- Left wall of a benchtop instrument cabinet that weighs 20 kg; it may carry half of that.
- Datum: underside, front plane and outer face. Sizes in mm: up, back, in.
- Base below: M4 threads 18 in, 30 and 170 back. The wall is earthed through it.
- Bulkhead inside: a flange against the wall with ten 4.5 holes, 40 back, in pairs 12 apart. The pairs are centred 48 up and every 121 above.
- Rear panel, 226 back: 4.5 holes 11 in, at 30, 220, 410 and 592 up.
- On the front plane: two door hinges centred 164 and 314 up, each with three M3 holes 15 apart, 11 in; a plinth ear, M3, 11 in, 136.5 up; a cover lug, M4, 13 in, 344 up.
- Top cap: its underside is 608.5 up. Its front skirt lies in the front plane and reaches down to 584.
- Wiped with 70% ethanol. 200 a year.

Most of this wall's neighbours are screwed to its edges, so it is a sheet with flanges: 1.5 mm DC01 steel, laser-cut, folded and powder-coated. At 200 a year that needs no dedicated tool. It measures 226 x 607 mm, with 20 mm flanges at front and rear and 25 mm at the foot.

An M4 thread in 1.5 mm sheet would have only two turns. The front and rear flanges therefore have holes for press-in nuts, 5.4 mm for M4 and 4.2 mm for M3.

The bulkhead is held by ten press-in studs in 4 mm holes, flush outside. Half the instrument's weight, 98 N, puts about 10 N on each.

The front flange stops at 582 mm, because the cap's skirt lies in the same plane from 584 mm up. The rear flange runs to the top. Behind each hinge the front bend is cut away over 42 mm.

The foot is masked where it bears on the base, so that the wall is earthed.

The model, in OpenSCAD:

```openscad
// Left side. The front plane is x = 0, with x pointing forwards; the outer face
// is y = -140, with y pointing in; the underside is z = 50.

$fn = 96;

eps = 0.01;

HALF = 140;
DEPTH = 226;
BOTTOM = 50;
TOP = 660;
SHEET = 1.5;
BEND = 2 * SHEET;  // outside radius
RETURN = 20;       // the side's flanges
FLANGE_Y = 129;    // the line of their screws
SIDE_TOP = TOP - BEND;
CAP_SKIRT = 30;

// hole diameters
CLEAR_4 = 4.5;
CLINCH_3 = 4.2;
CLINCH_4 = 5.4;
STUD_D = 4;

STUD_X = -40;
STUD_ZS = [for (k = [0:4], s = [-1, 1]) 98 + 121 * k + s * 6];
REAR_ZS = [80, 270, 460, 642];
FLOOR_SCREWS = [for (x = [-170, -30]) [x, -122]];
PLINTH_TOP = 178;
EAR_Z = PLINTH_TOP + 8.5;
LUG_Y = 127;
LUG_Z = 394;
HINGE_ZS = [214, 364];
HINGE_L = 40;
HINGE_HOLES = [-15, 0, 15];

// directions for holes, turned from +z
INTO_FRONT = [0, -90, 0];
INTO_REAR = [0, 90, 0];
INTO_SIDE = [-90, 0, 0];
INTO_FLOOR = [0, 0, 0];

module block(x0, x1, y0, y1, z0, z1) {
    translate([x0, y0, z0])
        cube([x1 - x0, y1 - y0, z1 - z0]);
}

// Holes through one sheet, starting at its outer face.
module holes(points, way, d) {
    for (p = points)
        translate(p)
            rotate(way)
                translate([0, 0, -eps])
                    cylinder(d = d, h = SHEET + 2 * eps);
}

function arc(r, from, to, n = 24) =
    [for (i = [0:n])
        let (a = from + (to - from) * i / n)
        [BEND + r * cos(a), BEND + r * sin(a)]];

// A square bend with its outside corner at the origin. The parent face runs
// off along x, where the profile laps into it, and the leg along y.
module flange(leg, length) {
    linear_extrude(length)
        polygon(concat(
            [[BEND + SHEET, 0]],
            arc(BEND, 270, 180),
            [[0, leg], [SHEET, leg]],
            arc(BEND - SHEET, 180, 270),
            [[BEND + SHEET, SHEET]]
        ));
}

module side_panel() {
    flange_z = BOTTOM + BEND + 1;

    difference() {
        union() {
            block(BEND - DEPTH, -BEND, -HALF, SHEET - HALF, BOTTOM + BEND, SIDE_TOP);

            // front
            translate([0, -HALF, flange_z])
                mirror([1, 0, 0])
                    flange(RETURN, TOP - CAP_SKIRT + 2 - flange_z);

            // rear
            translate([-DEPTH, -HALF, flange_z])
                flange(RETURN, SIDE_TOP - flange_z);

            // bottom
            translate([-BEND - 1, -HALF, BOTTOM])
                rotate([0, -90, 0])
                    flange(RETURN + 5, DEPTH - 2 * (BEND + 1));
        }

        holes([for (z = STUD_ZS) [STUD_X, -HALF, z]], INTO_SIDE, STUD_D);
        holes([for (z = REAR_ZS) [-DEPTH, -FLANGE_Y, z]], INTO_REAR, CLINCH_4);
        holes([for (p = FLOOR_SCREWS) [p[0], p[1], BOTTOM]], INTO_FLOOR, CLEAR_4);
        holes([[0, -LUG_Y, LUG_Z]], INTO_FRONT, CLINCH_4);
        holes([[0, -FLANGE_Y, EAR_Z]], INTO_FRONT, CLINCH_3);
    }
}

difference() {
    side_panel();

    for (z = HINGE_ZS) {
        block(-BEND - 1, eps, -HALF - eps, BEND + 1 - HALF,
              z - HINGE_L / 2 - 1, z + HINGE_L / 2 + 1);
        holes([for (dz = HINGE_HOLES) [0, -FLANGE_Y, z + dz]], INTO_FRONT, CLINCH_3);
    }
}
```
